Cover wanted for the service opening above two vacuum filters in a machine's steel deck. Hire yards open it to change the filters.

From the middle of the opening: it measures 290 across the machine by 46 along it, with 8 mm corners. The deck has four M5 threads at the corners of a 310 × 36 rectangle, taken the same way round. A crossbeam stands 37 behind the middle, and the next cover starts 36 ahead of it. Across the machine there is room for 390.

The cover keeps off rain and mud, though it need not seal under water. People step on it, so allow 1 kN from a boot about 100 wide. 150 a year.

A flat plate does this job. It is laser-cut from 1.9 mm S235 and needs no bends, because the opening is only 46 mm wide.

A boot with 1 kN in the middle of that span bends it by 1,000 × 46 / 4 = 11.5 Nm. Spread over 100 mm of sheet that is about 190 MPa, below the yield of 235.

The crossbeam and the next cover leave little room along the machine, so the plate is 64 mm that way. It laps the deck by 9 mm on each long side and clears the next cover by 4 mm. At the ends there is room, and it laps by 19 mm to take the four screws. Their holes are 5.5 mm. The corners are rounded by 10 mm so that they do not catch boots or hoses.

The part in CadQuery (millimetres):

```python
"""Filter hatch."""

import cadquery as cq

T2 = 1.9
HATCHES = {"pump": (625, 260, 130, (190, 150)), "filter": (798, 290, 46, (310, 36)), "tank": (935, 290, 164, (220, 184))}  # middle, width, length, screws

name = "filter"

_, width, length, screws = HATCHES[name]
result = (
    cq.Workplane("XY")
    .rect(max(width, screws[0]) + 18, max(length, screws[1]) + 18)
    .extrude(T2)
    .edges("|Z")
    .fillet(10)
    .faces(">Z")
    .workplane(origin=(0, 0, T2))
    .rect(*screws, forConstruction=True)
    .vertices()
    .hole(5.5)
)
```
